- Holds a lead screw's thrust bearings at the motor end of a positioning stage, and carries the motor's cage.
- Datum: face against the body x = 0, host surface z = 0, centre plane y = 0; screw axis at z = 14.3.
- Two flanged bearings, 4 × 11 × 4, flanges 12.5 × 1 facing outwards. The first starts at x = 0; a 0.3 mm shim parts them, so the pair ends at x = 8.3.
- Body: 25.4 mm square, M2 threads on a 20.4 mm square centred at z = 12.7; M2 × 6 screws. The plate shifts 0.2 mm each way for alignment, clear of the host.
- Cage on the outer face: 13 H7 bore on the screw axis; a 2.7 mm hole 8.8 mm below it for clocking. Four M2 screws cross that face at y = ±7.3, 5 mm above and below the axis, leaning 20° outwards and reaching 3 mm in.
- A dust film's M1.6 screw enters the top edge.
- Thrust: 80 N both ways; 140 N in a stall, when a rubber stop strikes the inner face at z = 20.6 to 23.2.
- Yearly need: 500.

Both bearings and the cage must share one axis, so the bearing bore and the cage's pilot are cut in one set-up. The piece is milled from 6061-T6 flat bar.

The plate is 5 mm thick, and a 2.3 mm pilot lengthens the bore. One flange sits in a recess 1 mm deep in the inner face and the other lies on the pilot's end. The two seats are 6.3 mm apart and take thrust in opposite directions. The pilot is 13 mm h7, drawn at 12.99 mm, for the cage's 13 H7 bore and leaves a 1 mm wall round the bearing.

A 2.5 mm dowel, pressed in 8.8 mm below the axis, clocks the cage. The four leaning M2 threads are 3.6 mm deep and are drilled in a bushed jig, since no normal set-up faces them.

Corner holes of 2.4 mm allow the 0.2 mm shift, and the lower edge starts 0.3 mm above the host. The top edge has an M1.6 thread for the film.

The model, in CadQuery:

```python
"""Bearing plate. One bearing's flange is sunk in the inner face; the other's lies on the end of the cage's pilot."""

import math
import cadquery as cq

PITCH = {1.6: 0.35, 2: 0.4, 2.5: 0.45, 3: 0.5}
WIDE_M2_HOLE = 2.4  # ISO 273 medium
DRILL_POINT = 140
DRILL_PAST = 3  # pitches that a blind hole is drilled past its thread
LEAD_IN = 0.3
EDGE_BREAK = 0.2
BODY_SIDE = 25.4
BODY_RADIUS = 2.6
AXIS_HEIGHT = 14.3
CORNER_PATTERN = 20.4
REAM_STOCK, REAMER_ROOM = 0.1, 0.6
PLATE_THICKNESS, PLATE_CHAMFER = 5, 0.4
PLATE_LIFT = 0.3  # keeps the plate above the host wherever it is set
CORNER_WEB = 2.7  # left under the screw heads
CORNER_RELIEF_D, CORNER_RELIEF_PATTERN = 6, 21.2
STRIP_HOLE_DEPTH = 3  # M1.6 in the top edge, for the optional cover strip
DOWEL_D = 2.5
DOWEL_DEPTH = 3.4
DOWEL_PRESS = 0.02
BEARING_D = 11
BEARING_WIDTH = 4
BEARING_FLANGE = 1
FLANGE_RECESS_D = 12.8
SHIM = 0.3
CAGE_BORE = 13
CAGE_PILOT_D = CAGE_BORE - 0.01  # 13 h7, drawn at the middle of its tolerance, in the cage's H7 bore: keeps the cage in line with the screw
BUTTON_CIRCLE = 17.6
CAGE_SCREW_LEAN = 20
CAGE_THREAD_DEPTH = 3.6
CAGE_DRILL_PAST = 1.5
CAGE_PATTERN = (16, 10)
CAGE_SEAT = 1.9
PLATE_HEIGHT = BODY_SIDE - PLATE_LIFT
PLATE_MIDDLE = PLATE_LIFT + PLATE_HEIGHT / 2
DOWEL_Z = AXIS_HEIGHT - BUTTON_CIRCLE / 2
BEARING_SPAN = 2 * BEARING_WIDTH + SHIM
PLATE_PILOT = BEARING_SPAN - BEARING_FLANGE - PLATE_THICKNESS
TO_MOTOR = (1, 0, 0)
CUTTER_RISE = 0.5  # of a hole's cutter above its mouth; clears the slanted mouths


def grid(a, b, middle=0):
    """The corners of an a by b pattern whose second coordinate is centred on middle."""
    return [(i * a / 2, middle + j * b / 2) for i in (-1, 1) for j in (-1, 1)]


CORNER_SCREWS = grid(CORNER_PATTERN, CORNER_PATTERN, BODY_SIDE / 2)
CORNER_RELIEFS = grid(CORNER_RELIEF_PATTERN, CORNER_RELIEF_PATTERN, BODY_SIDE / 2)
CAGE_SCREWS = grid(*CAGE_PATTERN)


def facing(way, point):
    """A place whose z axis points out of a face."""
    return cq.Location(cq.Plane(origin=point, xDir=(0, 0, 1), normal=way))


def leaning(y):
    """The way out along a cage screw on that side."""
    lean = math.radians(math.copysign(CAGE_SCREW_LEAN, y))
    return (math.cos(lean), math.sin(lean), 0)


def on_cage_screws(face, height):
    """Places on the cage screws' axes, on the face where cage and bearing plate meet; height is that of the cage's axis."""
    inward = CAGE_SEAT * math.tan(math.radians(CAGE_SCREW_LEAN))
    return [facing(leaning(y), (face, y - math.copysign(inward, y), height + z)) for y, z in CAGE_SCREWS]


def point_height(d):
    return d / 2 / math.tan(math.radians(DRILL_POINT / 2))


def drilled(drill_d, drill_depth, d, depth):
    """The cutter of a blind hole that is opened out to d and ends in the drill's point."""
    return (
        cq.Workplane("XZ")
        .polyline([
            (0, CUTTER_RISE),
            (d / 2, CUTTER_RISE),
            (d / 2, -depth),
            (drill_d / 2, -depth),
            (drill_d / 2, -drill_depth),
            (0, -drill_depth - point_height(drill_d)),
        ])
        .close()
        .revolve(360, (0, 0, 0), (0, 1, 0))
        .val()
    )


def tapped(d, depth, past=DRILL_PAST):
    """A blind thread, plain at its major diameter, over its tap drill."""
    return drilled(d - PITCH[d], depth + past * PITCH[d], d, depth)


# The plate before its pilot, bearing seats and cage fixings. The face against the body is x = 0.
plate = (
    cq.Workplane("YZ", origin=(0, 0, PLATE_MIDDLE))
    .rect(BODY_SIDE, PLATE_HEIGHT)
    .extrude(PLATE_THICKNESS)
    .edges("|X")
    .fillet(BODY_RADIUS)
    .faces(">X")
    .edges()
    .chamfer(PLATE_CHAMFER)
)
reliefs = (
    cq.Workplane("YZ", origin=(PLATE_THICKNESS, 0, 0))
    .pushPoints(CORNER_RELIEFS)
    .circle(CORNER_RELIEF_D / 2)
    .extrude(CORNER_WEB - PLATE_THICKNESS)
)
screw_holes = (
    cq.Workplane("YZ")
    .pushPoints(CORNER_SCREWS)
    .circle(WIDE_M2_HOLE / 2)
    .extrude(PLATE_THICKNESS)
)
strip_hole = tapped(1.6, STRIP_HOLE_DEPTH).moved(cq.Location((PLATE_THICKNESS / 2, 0, BODY_SIDE)))
plate = (
    plate.cut(reliefs)
    .cut(screw_holes)
    .cut(strip_hole)
    .faces(">Z")
    .edges("%CIRCLE")
    .chamfer(LEAD_IN)
)

pilot = (
    cq.Workplane("YZ", origin=(PLATE_THICKNESS, 0, AXIS_HEIGHT))
    .circle(CAGE_PILOT_D / 2)
    .extrude(PLATE_PILOT)
    .faces(">X")
    .edges()
    .chamfer(EDGE_BREAK)
)
bearing_axis = cq.Workplane("YZ", origin=(0, 0, AXIS_HEIGHT))
plate = (
    plate.union(pilot)
    .cut(bearing_axis.circle(BEARING_D / 2).extrude(BEARING_SPAN))
    .cut(bearing_axis.circle(FLANGE_RECESS_D / 2).extrude(BEARING_FLANGE))
    .edges()
    .filter(lambda e: e.geomType() == "CIRCLE" and math.isclose(e.radius(), BEARING_D / 2, abs_tol=1e-4))
    .chamfer(EDGE_BREAK)
)

for place in on_cage_screws(PLATE_THICKNESS, AXIS_HEIGHT):
    plate = plate.cut(tapped(2, CAGE_THREAD_DEPTH, CAGE_DRILL_PAST).moved(place))

dowel_mouth = (PLATE_THICKNESS, 0, DOWEL_Z)
dowel_hole = drilled(DOWEL_D - REAM_STOCK, DOWEL_DEPTH + REAMER_ROOM, DOWEL_D - DOWEL_PRESS, DOWEL_DEPTH)
plate = (
    plate.cut(dowel_hole.moved(facing(TO_MOTOR, dowel_mouth)))
    .edges(cq.selectors.NearestToPointSelector(dowel_mouth))
    .chamfer(EDGE_BREAK + DOWEL_PRESS / 2)
)

result = plate
```
